- Purpose: when the row cable is idle, its end stop must rest on something firm just ahead of the row pulley. This part is that rest.
- Datum: the cable's axis where it leaves the pulley, horizontally, toward the user.
- End stop: a flat steel washer 44 mm across, centred on the cable. Its rear face is to stand 51 mm ahead of the pulley's axle.
- Pulley: 114 mm across, 22 mm wide, axle 52.5 mm above the datum.
- Two steel cheeks flank the pulley. Their outer faces are 15.5 mm from mid-machine, and their round edges have a 58 mm radius about the axle.
- Load: 1,450 N along the cable, toward the pulley, at every pulldown stroke.
- The cable must pass freely.
- Yearly need: 2,000.

A U of 10 mm round bar, open at the top, does this with a single 180° bend. Its inside radius is 15.5 mm, so the straight legs lie against the outsides of the cheeks. They overlap the cheeks by about 23 mm for the weld. The pulley's rim turns between the legs with 4.5 mm to spare on each side.

The rod's centre line runs at 20.5 mm from the cable, within the washer's 22 mm. The washer is carried round its lower half and for 8 mm up each leg, so there is support on both sides of the cable and it can't tip.

Each leg is bent by half the load over the 17 mm between cable and cheek: 725 × 17.2 / 98 = 127 MPa. S355 leaves a good margin against yielding. The load returns at every stroke, so the welds need a fatigue test. The part is powder-coated with the frame.

CAD program (CadQuery, mm):

```python
"""Keeper. The origin is on the cable's axis, 46 mm ahead of the pulley's axle; +Y is up, +Z runs along the cable toward the user."""

import cadquery as cq

SHEET = 3
CHEEK_GAP = 25
CHEEK_OUT = CHEEK_GAP / 2 + SHEET
KEEPER_WIRE = 10
KEEPER_LEG = 40
KEEPER_R = CHEEK_OUT + KEEPER_WIRE / 2

path = (
    cq.Workplane("XY")
    .moveTo(-KEEPER_R, KEEPER_LEG)
    .lineTo(-KEEPER_R, 0)
    .threePointArc((0, -KEEPER_R), (KEEPER_R, 0))
    .lineTo(KEEPER_R, KEEPER_LEG)
)
diameter = KEEPER_WIRE

result = (
    cq.Workplane("XZ", origin=(-KEEPER_R, KEEPER_LEG, 0))
    .circle(diameter / 2)
    .sweep(path)
)
```
